A UAV's centre spar is two parallel plates, and each removable wing slides a tongue in between them. The tongue is two leaves of 12.7 mm plate, 78 mm high, and rolled plate never measures exactly its nominal thickness. We need the pieces that hold the spar plates apart, so that the tongue always slides with the same small play, set by a 0.61 mm shim.

They sit in pairs, one each side of the shim, centred 110 and 525 mm out from the middle on both sides. The tongue's end comes in to 580 mm, and a 50 mm hole in the spar plates is centred at 190 mm. The plates are at least 93 mm high at these places. The pieces carry only what keeps the plates parallel. Make 192 a year.

The gap has to follow the real thickness of the tongue, not the drawing's. So each pair of spacers is laser-cut from the same 12.7 mm 7075 plate as the two leaves. Whatever the plate measures then cancels out, and the shim and glue lines alone are the play. No face needs machining.

The outline is 100 x 78 mm with 6 mm corners. At 525 mm it ends at 575, 5 mm short of the tongue; at 110 mm it ends at 160, clear of the hole that begins at 165. A 60 x 36 mm window takes out weight where the load is small and still leaves about 5,700 mm² to bond on each face. The piece is symmetrical, so it can't be fitted the wrong way round.

The part in FreeCAD (millimetres):

```python
"""Spar spacer. Two are cut from the same plate as the tongue's leaves, so the shim between them is the tongue's play, however thick the plate was rolled."""

import FreeCAD as App
import Part
from FreeCAD import Vector

T127 = 12.7
TONGUE_H = 78
TONGUE_T = 2 * T127
SPACER_L = 100


def oblong(x, y, thickness, rounded):
    block = Part.makeBox(x[1] - x[0], y[1] - y[0], thickness, Vector(x[0], y[0], -thickness / 2))
    # only the upright edges have their middle at z = 0
    corners = [e for e in block.Edges if abs(e.CenterOfMass.z) < 1e-6]
    return block.makeFillet(rounded, corners)


thickness = TONGUE_T / 2
shape = oblong((-SPACER_L / 2, SPACER_L / 2), (-TONGUE_H / 2, TONGUE_H / 2), thickness, 6)
opening = oblong((-30, 30), (-18, 18), thickness, 12)

result = shape.cut(opening)
Part.show(result)
```
